- Purpose: turn six separate LEDs into one glowing line round the left rear corner of a small drone, so that the pilot recognises the tail at dusk.
- Datum: x right, y to the nose, z up from the floor, in mm; the tail is at y -51.6.
- LEDs, 1.5 square, shine upward from z 49.4 at x -16.8, y -11, -21.5, -32 and -42.5, and at y -49, x -11 and -4.5.
- The part rests on the frame at z 49.7, glued into a groove that will be cut to suit it, with a window in its floor for each LED. At the tail the frame's surface is at z 51.2.
- Room: along the side, x -15 to -19; across the tail, y -47.5 to -51.5. A mirrored light starts beyond the centre plane; leave a visible gap.
- No load but handling; rain splashes and sun.
- 100,000 a year.

The LEDs lie on two lines that meet at the corner, so one L-shaped bar covers all six. Two straight bars would leave a dark joint at the corner.

It is injection moulded in PC, which passes light and stands knocks on an exposed edge. The grade must be light-diffusing, and UV-stabilised so that the sun doesn't yellow it. In clear PC light that enters from below runs at most 39° from upright, so over the bar's height it spreads 2.8 × tan 39° = 2.3 mm to each side; the LEDs along the side are 10.5 mm apart, and would show as separate spots. A diffusing grade scatters light into the gaps, but the line stays brighter over the LEDs; how even it looks must be judged on a moulded sample.

The bar is 2.0 mm wide, enough to cover the 1.5 mm LEDs, and runs from y -6.9 to y -50, then across to 1.2 mm from the centre plane. With its mirrored partner that leaves a gap of 2.4 mm.

It is 2.8 mm high. At the tail about 1.5 mm sits in the groove and 1.3 mm stands above the frame, so the light also leaves sideways and can be seen from behind. The upper edges are rounded by 0.5 mm, and the sides lean 1° to release from the mould. The outer corner has a 3.2 mm radius and the inner one 1.2 mm, so the width stays even round the bend.

CAD program (build123d, mm):

```python
"""Tail light left."""

import math
from build123d import *

DRAFT = 1.0
LIGHT_IN, LIGHT_OUT, LIGHT_FRONT, LIGHT_BACK, LIGHT_GAP, LIGHT_TOP = 15.8, 17.8, -6.9, -50, 1.2, 52.5
LIGHT_FLOOR = 49.7


def outline(corners):
    """A face through corners (x, y) or (x, y, radius)."""
    points, runs, edges = [Vector(*c[:2]) for c in corners], [], []
    for corner, before, here, after in zip(corners, points[-1:] + points, points, points[1:] + points[:1]):
        r = corner[2] if len(corner) > 2 else 0
        u, v = (before - here).normalized(), (after - here).normalized()
        half = math.radians(u.get_angle(v)) / 2
        runs.append([here + u * (r / math.tan(half)), here + (u + v).normalized() * (r / math.sin(half) - r), here + v * (r / math.tan(half))] if r else [here])
    for run, following in zip(runs, runs[1:] + runs[:1]):
        if len(run) > 1:
            edges.append(Edge.make_three_point_arc(*run))
        if (run[-1] - following[0]).length > 1e-6:
            edges.append(Edge.make_line(run[-1], following[0]))
    return Face(Wire(edges))


def drafted(corners, start, end, draft=DRAFT, plane=Plane.XY):
    """An outline extruded from start to end along the plane's normal, narrowing on its way."""
    way = Vector(0, 0, math.copysign(1, end - start))
    solid = Solid.extrude(outline(corners), (0, 0, end - start))
    if draft:
        solid = solid.draft([f for f in solid.faces() if abs(f.normal_at().Z) < 0.5], Plane((0, 0, 0), z_dir=way), draft)
    return plane.offset(start).location * solid


def light_plan():
    return [(LIGHT_OUT, LIGHT_FRONT), (LIGHT_OUT, LIGHT_BACK, 3.2), (LIGHT_GAP, LIGHT_BACK), (LIGHT_GAP, LIGHT_BACK + 2), (LIGHT_IN, LIGHT_BACK + 2, 1.2), (LIGHT_IN, LIGHT_FRONT)]


def make_tail_light_right():
    with BuildPart() as part:
        add(drafted(light_plan(), LIGHT_FLOOR, LIGHT_TOP))
        fillet(part.edges().group_by(Axis.Z)[-1], 0.5)
    return part.part


piece = make_tail_light_right()
about = Plane.YZ

with BuildPart() as part:
    add(piece)
    mirror(about=about, mode=Mode.REPLACE)

result = part.part
```
